A small six-wheeled robot needs the lengthwise frame member that holds the inner bearings of its three left axles, left as seen from in front of the robot; one is needed a year. Measure y back from the front face, x from the middle plane and z from the floor. The bearings' flat tops lie at z = 165.8 and x = 172, with feet 38 wide and two M10 bolts 95 apart along y. The axles stand at y = 142.8, 500 and 857.2, and the first and last must slide 10 mm outward to tension chains. Square 25 mm end tubes pass below, tops at z = 165.8, centred at y = 14 and 1,076. A front plate ends at y = 9.5, and a gusset stands against the member at x = 146. Five cross tubes rest on it at z = 205.8, at y = 145, 408, 592, 820 and 1,050. One bearing can pull down with 1.2 kN, in wet salt.

The member needs a flat foot for the bearings and an upright edge for the cross tubes, so it is an angle, laser-cut with its holes and folded once from S235. Against the salt it is painted with the frame, after welding.

The upright is 40 mm high, from bearing top to cross tube. The foot is 45 mm wide: 26 from the corner to the bolts, then 19 for half the bearing's foot. The nuts clear the bend.

At 4 mm thick, a 1.2 kN pull on a 22 mm lever gives 26 N·m. Spread over some 140 mm of foot, that is about 70 MPa; 3 mm would see about 130.

The middle bearing gets two round 11 mm holes. The end bearings get slots 21 × 11 mm, which give the 10 mm of travel, with their middles 5 mm outward of the drawn axles. The rail is 1,079 mm long, from the front plate to the back of the rear end tube.

The part in OpenSCAD (millimetres):

```openscad
// Inner rail left, as seen from in front of the robot.
//
// x runs back from the front face, y outward from the upright's face at 146 from the middle plane,
// and z up from the bearings' flat tops, 165.8 above the floor.

$fn = 96;
eps = 0.01;

SIDES = [-1, 1];  // left, right
CLEAR_10 = 11;  // clearance hole

BODY_L = 1090;
SKIN = 1.5;  // panels, and their inside bend radius
CHAIN_PITCH = 9.525;  // 06B, ISO 606
LINK_TEETH = 15;
LINK_LINKS = 90;  // axle to axle
AXLE_PITCH = (LINK_LINKS - LINK_TEETH) / 2 * CHAIN_PITCH;
MID_Y = 500;
BEARING_X = 172;
BEARING_BOLTS = 95;
TAKE_UP = 10;  // each end axle slides outward in the rails: 2.8% of chain wear, and more than two links
FRAME_Y0 = SKIN;
FRAME_Y1 = BODY_L - SKIN;
RAIL = 40;
RAIL_T = 4;
INNER_RAIL_X = 146;
INNER_RAIL_W = 45;
HITCH_T = 8;

END_AXLE_Y = [for (side = SIDES) MID_Y + side * (AXLE_PITCH + TAKE_UP / 2)];  // the middles of their slots
RAIL_SLOT_Y = [for (y = END_AXLE_Y, side = SIDES) y + side * BEARING_BOLTS / 2];
y0 = FRAME_Y0 + HITCH_T;
y1 = FRAME_Y1;
wide = INNER_RAIL_W;
t = RAIL_T;
bolt = BEARING_X - INNER_RAIL_X;

// A rectangle from the origin, with the corner there rounded by r.
module rounded_corner(w, h, r) {
    hull() {
        translate([r, r]) circle(r);
        translate([r, 0]) square([w - r, h]);
        translate([0, r]) square([w, h - r]);
    }
}

// The section of an angle of sheet t, bent with the inside radius r.
module folded(w, h, t, r) {
    difference() {
        rounded_corner(w, h, r + t);
        translate([t, t]) rounded_corner(w, h, r);
    }
}

module drill(d, depth) {
    translate([0, 0, -eps]) cylinder(d = d, h = depth + 2 * eps);
}

module slot(length, width, depth) {
    hull()
        for (side = SIDES)
            translate([side * (length - width) / 2, 0, 0]) drill(width, depth);
}

difference() {
    translate([y0, 0, 0])
        rotate([90, 0, 90])
            linear_extrude(y1 - y0)
                folded(wide, RAIL, t, t);

    for (side = SIDES)
        translate([MID_Y + side * BEARING_BOLTS / 2, bolt, 0])
            drill(CLEAR_10, t);

    for (y = RAIL_SLOT_Y)
        translate([y, bolt, 0])
            slot(CLEAR_10 + TAKE_UP, CLEAR_10, t);
}
```
